A small gearmotor tilts an underwater camera's head. Its pinion walks round a fixed gear of 56 teeth, module 0.5 and 3.5 face width, with the two axes 19 mm apart. Please design the pinion.

The motor's shaft is 3 mm in diameter, with a flat 1.2 from its centre. The gear head is tiny and must not take any pressing force along the shaft. The head needs up to 0.8 N m about the tilt axis, in both directions, and moves slowly. All of this sits dry inside the sealed head. We make 12 a year.

An axis distance of 19 mm at module 0.5 means 76 teeth together, so the pinion has 20. It sees 0.8 x 20 / 56 = 0.29 N m, or 57 N at its 5 mm pitch radius. On the mating 3.5 mm face that bends the teeth with 57 / (3.5 x 0.5 x 0.32) = about 100 MPa, which free-cutting brass stands. Brass also hobs cleanly and runs well at this low speed.

I make it 4 mm wide, so that small errors along the shaft don't shorten the contact.

A press fit would load the gear head. The bore is therefore broached to a D, 3.05 in diameter: it slips on, the flat carries the torque, and retaining compound keeps it from creeping off. A set screw would need a hub and more length. Between bore and tooth roots 2.8 mm of metal remains.

CAD program (CadQuery, mm):

```python
"""Tilt pinion."""

from math import acos, cos, pi, radians, sin, sqrt, tan
import cadquery as cq

PLAY = 0.05
TILT_M = 0.5
TILT_Z = (56, 20)
TILT_PINION_W = 4
TILT_SHAFT_D = 3
TILT_SHAFT_FLAT = 1.2


def d_bore(d, flat, z0, z1):
    """A broached bore with one flat toward +x."""
    y = sqrt((d / 2) ** 2 - flat**2)
    return (
        cq.Workplane("XY", origin=(0, 0, z0))
        .moveTo(flat, -y)
        .lineTo(flat, y)
        .threePointArc((-d / 2, 0), (flat, -y))
        .close()
        .extrude(z1 - z0)
    )


def flank(m, z, backlash):
    """(radius, half the angle of the tooth) from root to tip of a 20 degree involute tooth."""
    pitch, alpha = m * z / 2, radians(20)
    base, root, tip = pitch * cos(alpha), pitch - 1.25 * m, pitch + m

    def half(r):
        a = acos(min(base / r, 1))
        return (pi * m / 2 - backlash) / (2 * pitch) + tan(alpha) - alpha - (tan(a) - a)

    return [(r, half(r)) for r in [root] + [base + (tip - base) * (k / 4) ** 1.5 for k in range(5)]]


def teeth(m, z, z0, z1):
    """A toothed disc with one tooth on +x; the backlash is 0.08 modules."""
    side = flank(m, z, 0.08 * m)
    outline = cq.Workplane("XY", origin=(0, 0, z0))
    for k in range(z):
        mid = 2 * pi * k / z
        up = [(r * cos(mid - a), r * sin(mid - a)) for r, a in side]
        down = [(r * cos(mid + a), r * sin(mid + a)) for r, a in side[::-1]]
        outline = outline.lineTo(*up[0]) if k else outline.moveTo(*up[0])
        outline = (
            outline.lineTo(*up[1])
            .threePointArc(up[3], up[5])
            .lineTo(*down[0])
            .threePointArc(down[2], down[4])
            .lineTo(*down[5])
        )
    return outline.close().extrude(z1 - z0)


def gear(m, z, z0, z1, bore):
    """A hobbed gear, bored through with a lead-in."""
    r = bore / 2
    hole = (
        cq.Workplane("XZ")
        .polyline([(0, z0), (r + 0.3, z0), (r, z0 + 0.3), (r, z1 - 0.3), (r + 0.3, z1), (0, z1)])
        .close()
        .revolve(360, (0, 0), (0, 1))
    )
    return teeth(m, z, z0, z1).cut(hole)


def make_tilt_pinion():
    """It slips on, as the small gear head bears no press: the shaft's flat drives it, and retaining compound keeps it"""
    part = gear(TILT_M, TILT_Z[1], 0, TILT_PINION_W, 2 * TILT_SHAFT_FLAT)
    return part.cut(d_bore(TILT_SHAFT_D + PLAY, TILT_SHAFT_FLAT + PLAY / 2, 0, TILT_PINION_W))


result = make_tilt_pinion()
```
